Eight M4 socket screws, class 12.9, clamp a robot's forearm to its roll drive. They must be drawn to 5 kN each, since friction alone passes the drive's 74 N m peak. Their 7 mm heads would bear on cast aluminium that takes 165 MPa. Please give them something better to stand on.

The seat is a flat, machined, round recess, 56 mm across, with a 34 mm cable way in its middle that must stay open. The screws pass it in 4.5 mm holes on a 46 mm circle, evenly spaced. The piece has to be brought in by hand from the side, through a 60 x 60 mm window with rounded corners, and laid on the seat before the screws. Indoors, 600 a year.

Under a bare head the load is 5000 N on (7² - 4.5²) × π/4 = 22.6 mm², or 221 MPa: the casting would creep and the screws would go slack. One steel ring under all eight heads spreads it. Over the whole ring, 40 kN on 1170 mm² is 34 MPa on average.

With the preload kept, the joint passes 8 × 5 kN × 0.15 × 0.023 m = 138 N m, nearly twice the peak.

The ring is laser cut from 2 mm C45, deburred so that it lies flat, and blackened. One ring is easier to place through a side window than eight washers. Its 55 mm outside drops into the recess and passes the window, and the 37 mm bore stays clear of the cable way while still carrying the full width of each head. The holes are 4.5 mm, like those below.

The model, in build123d:

```python
"""J4 clamp ring."""

from collections import namedtuple
from build123d import *

CLEAR = {2.5: 2.9, 3: 3.4, 4: 4.5, 5: 5.5, 6: 6.6, 8: 9, 10: 11}
Reducer = namedtuple("Reducer", "size ratio flange_d low high circle screw screws front_d front back_d back out_d out_z out_circle out_screw out_screws out_deep in_d in_z bore grams")
J3_GEAR = Reducer(25, 80, 107, -10, 0, 96, 5, 10, 86, 32, 70, -15, 58, 36, 40, 8, 8, 12, 14, -33, 0, 1600)
J4_GEAR = Reducer(20, 80, 95, 0, 8, 84, 3, 12, 74, 15, 74, -25.5, 62, 19, 46, 4, 8, 6, 34, -32.5, 21, 1334)
CLAMP_RINGS = {J3_GEAR: (53, 27, 2), J4_GEAR: (55, 37, 2)}  # steel rings spread the output screws' heads over the castings
g = J4_GEAR

outer, bore, thick = CLAMP_RINGS[g]
with BuildPart() as ring:
    with BuildSketch():
        Circle(outer / 2)
        Circle(bore / 2, mode=Mode.SUBTRACT)
        with PolarLocations(g.out_circle / 2, g.out_screws):
            Circle(CLEAR[g.out_screw] / 2, mode=Mode.SUBTRACT)
    extrude(amount=thick)

result = ring.part
```
